A pool toy may run its motors only while it is afloat. Two metal contacts in its underside tell the controller that there is water between them. Design the contact.

- Sits in a 1.98 mm hole, 5 mm long, through a boss of the ABS hull.
- Outside, its end must stand 1 mm proud of the floor of a 3.4 mm recess.
- Inside, it bears on the floor of a round well, 4.2 mm wide and 4.5 mm deep, which is filled with epoxy afterwards.
- A lead 0.8 mm across is soldered to the inner end.
- Carries only a sensing current.
- Lives in chlorinated water and must not work loose when children poke it from outside.
- 100,000 a year.

The outer end stays wet in chlorinated water, so I choose stainless steel 304. Stainless takes solder badly, and nickel plating cures that.

The shape is a small headed pin, which suits cold heading at 100,000 a year. The shank is 2 mm, 0.02 mm over the hole, and 6 mm long: 5 mm in the boss and 1 mm out in the recess. A knurl, drawn plain here, adds grip. A 0.3 mm chamfer leads the pin in.

The head is 3.4 mm across and 1 mm thick. It leaves 0.4 mm all round in the well for epoxy and gives the lead a flat to be soldered to. It holds about 8.5 mm3, which is 2.7 mm of 2 mm wire, short enough to upset in one blow. Its outer edge is rounded by 0.5 mm. The epoxy over the head keeps the pin from being pushed in.

CAD program (FreeCAD, mm):

```python
"""Water contact."""

import FreeCAD as App
import Part
from FreeCAD import Vector

CONTACT_D, CONTACT_L, CONTACT_HEAD, CONTACT_HEAD_T = 2, 6, 3.4, 1

head = Part.makeCylinder(CONTACT_HEAD / 2, CONTACT_HEAD_T, Vector(0, 0, -CONTACT_HEAD_T))
head = head.makeFillet(0.5, [e for e in head.Edges if abs(e.CenterOfMass.z + CONTACT_HEAD_T) < 1e-4])

pin = Part.makeCylinder(CONTACT_D / 2, CONTACT_L)
pin = pin.makeChamfer(0.3, [e for e in pin.Edges if abs(e.CenterOfMass.z - CONTACT_L) < 1e-4])

result = head.fuse(pin).removeSplitter()
Part.show(result)
```
